- Holds the moving end of a loop of four fine wires on the slide of a roughness tester. The loop rolls 21 mm in and out with each full stroke, so no sharp edge may touch the wires.
- Datum (mm): z from the top of a 4 wide leaf spring on the slide's arm, x rearward from the arm's front edge, y from the drive's middle plane.
- Wires: in a soft silicone bush, 2.2 diameter x 4 long. Its axis runs along x at y -3.7, z 2.7; its middle is at x -6.
- Leaf spring: from x 4 to 8. Two M1.6 screws pass through it at x 6, y -3 and 0.6. It must be pressed down as far as y 2.5 and be free beyond.
- Room: the slide's flank at y -5.1; a motor's underside at z 4.3.
- Forces: those of the wires are next to nothing. The leaf spring's free end is pushed up with 2.7 N at y 7.4.
- 1,500 a year, dry and dusty surroundings.

The wires need a soft grip at a point ahead of the nearest screws and above them. One strip of 0.3 mm 304 can reach it and also hold the leaf spring down.

The seat covers the spring's width and ends at y 2.5, so this edge sets where the spring starts to bend. The spring's 2.7 N, levered about the screw at y 0.6, lifts the edge with 2.7 x 6.8 / 1.9 = 9.7 N. The edge stands 0.3 mm beyond the screw's 3.2 mm head, so the sheet bends at 9.7 x 0.3 / (4 x 0.3² / 6), about 50 MPa; 304 yields at some 205. From it an arm 4 mm wide runs forward to x -7.5. There a tab turns up and curls into an eye.

The eye is 2 mm inside and squeezes the 2.2 mm bush. It wraps 285°, and the gap left between its end and the straight tab is about 0.7 mm, too narrow for the bush to slip out. It is 3 mm long, so the bush stands out 0.5 mm at each end and the wires bend over silicone, not steel. Its top is at z 4.0, 0.3 mm under the motor.

The blank is laser-cut, then curled and bent. The thin sheet takes the small curl, and the load on the eye is next to nothing. Tumbling rounds the edges near the wires.

CAD program (build123d, mm):

```python
"""Lead clamp. Lies on the leaf spring, here called the pad spring, and holds the wires at the loop's level. Its origin lies on the spring's top level, over the arm's front edge, in the drive's middle plane."""

from build123d import *

PICKUP_Z = 8  # axis of the slide's guide shafts; this and EYE_Z count from the drive's underside, 10.7 below the origin
SHAFT_D = 3
SHAFT_PLAY = 0.03
LEAF_T = 0.3
ARM_Z = (LEAF_T - (SHAFT_D - SHAFT_PLAY) / 2, SHAFT_D / 2 + 1)
OVER_SCREWS = [(6, -3), (6, 0.6)]  # screws of the pad spring
PAD_SPRING_W = 4
PAD_SPRING_T = 0.2
CLAMP_EDGE = 1.9
BUSH_SEAT = 2
LEAD_CLAMP_T, CLAMP_ARM_W, EYE_L, EYE_WRAP = 0.3, 4, 3, 285  # lead clamp: its arm reaches forward to an eye that is curled round the bush
EYE_Y, EYE_Z = -3.7, 13.4  # the moving end of the rolling loop, beside the slide's flank and over the pad screws
PAD_ROOT = OVER_SCREWS[1][1] + CLAMP_EDGE
STOP_L = 7.5
BREAK = 0.1
BLANK_R = 0.5
FINE_CLEAR = 1.8
CUT = Mode.SUBTRACT


def around(middle, size):
    return middle - size / 2, middle + size / 2


EYE_ROOT = EYE_Y + BUSH_SEAT / 2 + 2 * LEAD_CLAMP_T  # y at which the lead clamp's tab bends up
EYE_STEM = EYE_Z - PICKUP_Z - ARM_Z[1] - PAD_SPRING_T - 2 * LEAD_CLAMP_T  # its straight length, from the bend to the curl


def clamp_base():
    """What stays flat of the lead clamp: its seat on the pad spring, its arm, and the root of its tab."""
    u, near = OVER_SCREWS[0]
    (front, rear), heel, flank, tab = around(u, PAD_SPRING_W), near - CLAMP_EDGE, PAD_ROOT - CLAMP_ARM_W, EYE_L - STOP_L
    with BuildSketch() as base:
        Polygon((-STOP_L, EYE_ROOT), (tab, EYE_ROOT), (tab, flank), (front, flank), (front, heel), (rear, heel), (rear, PAD_ROOT), (-STOP_L, PAD_ROOT), align=None)
        fillet(base.vertices().filter_by(lambda corner: abs(corner.Y - EYE_ROOT) > BREAK), BLANK_R)
        with Locations(*OVER_SCREWS):
            Circle(FINE_CLEAR / 2, mode=CUT)
    return base.sketch


def eye_section():
    t, r = LEAD_CLAMP_T, BUSH_SEAT / 2
    with BuildSketch(Plane.YZ.offset(-STOP_L)) as section:
        with BuildLine():
            faces = []
            for z in (0, t):
                bend = JernArc((EYE_ROOT, z), (-1, 0), 2 * t - z, -90)
                stem = PolarLine(bend @ 1, EYE_STEM, 90)
                faces.append((bend @ 0, JernArc(stem @ 1, (0, 1), r + z, EYE_WRAP) @ 1))
            for ends in zip(*faces):
                Line(*ends)
        make_face()
    return section.sketch


with BuildPart() as clamp:
    extrude(clamp_base(), LEAD_CLAMP_T)
    extrude(eye_section(), EYE_L, dir=(1, 0, 0))

result = clamp.part
```
